- A sliding pane that closes a drinks hatch; customers see their cup through it. 240 a year.
- Hatch opening: 196 mm wide, 180 mm high.
- Side guides: 194 mm between their faces, 207 mm between the floors of their grooves. Grooves 4.8 mm wide and 396 mm long; their ends stop the pane.
- Travel: 190 mm, down to open. When shut, the pane must cover the opening at all four edges.
- Its upper edge carries a soft trim made for a 4 mm pane.
- Drive: a metal bar behind the lower edge, with M4 screws 70 mm either side of the middle, 9 mm above that edge. It pushes with up to 100 N.
- A customer may press on the middle with 100 N.
- Temperature 15 to 35 °C; wiped daily.

The customer looks through it and may lean on it, so I choose clear acrylic, 4 mm thick to suit the trim, cut flat by laser. The order must ask for 4 ± 0.2 mm, which extruded sheet holds and which leaves at least 0.6 mm of play in the 4.8 mm grooves. Cast sheet sold as 4 mm can measure 4.8 mm and would bind. The laser leaves stress in the edges and screw holes, where alcohol would craze extruded sheet, so the order also asks for annealing after cutting, and the daily wipe is with mild soap and water.

Width is 206 mm. That leaves 0.5 mm a side to the groove floors, and the pane grows only 0.3 mm in 20 K, so it can't jam across its width. Each edge sits 6 mm deep in its guide. Height is 205 mm: with 190 mm of travel it uses 395 of the groove's 396 mm. It overlaps the opening by 5 mm at each side and by 25 mm in height.

A 100 N push over the 194 mm span gives 100 x 194 / 4 = 4850 N mm, about 9 MPa over the full height. The pane bows some 5 mm but stays in its grooves.

The two screw holes are 5 mm for M4, so that the acrylic isn't wedged when it grows against the metal bar.

The part in CadQuery (millimetres):

```python
"""Shutter, drawn shut in its place in the kiosk: x from the hatch's middle, y backward from the cabinet's middle, z up from the ground.

The pane's lower edge is at z = 782 and its front face at y = -715.
"""

import cadquery as cq

PANE = (206, 205, 4)
PANE_Z = 782
PANE_Y = -715
BAR_SCREW_X = 70
BAR_SCREW_Z = 791


def make_shutter():
    pane = cq.Workplane("XY", origin=(0, PANE_Y, PANE_Z)).box(
        PANE[0], PANE[2], PANE[1], centered=(True, False, False)
    )
    screw_holes = (
        cq.Workplane("XZ", origin=(0, PANE_Y, BAR_SCREW_Z))
        .pushPoints([(-BAR_SCREW_X, 0), (BAR_SCREW_X, 0)])
        .circle(5 / 2)
        .extrude(-PANE[2])
    )
    return pane.cut(screw_holes)


result = make_shutter()
```
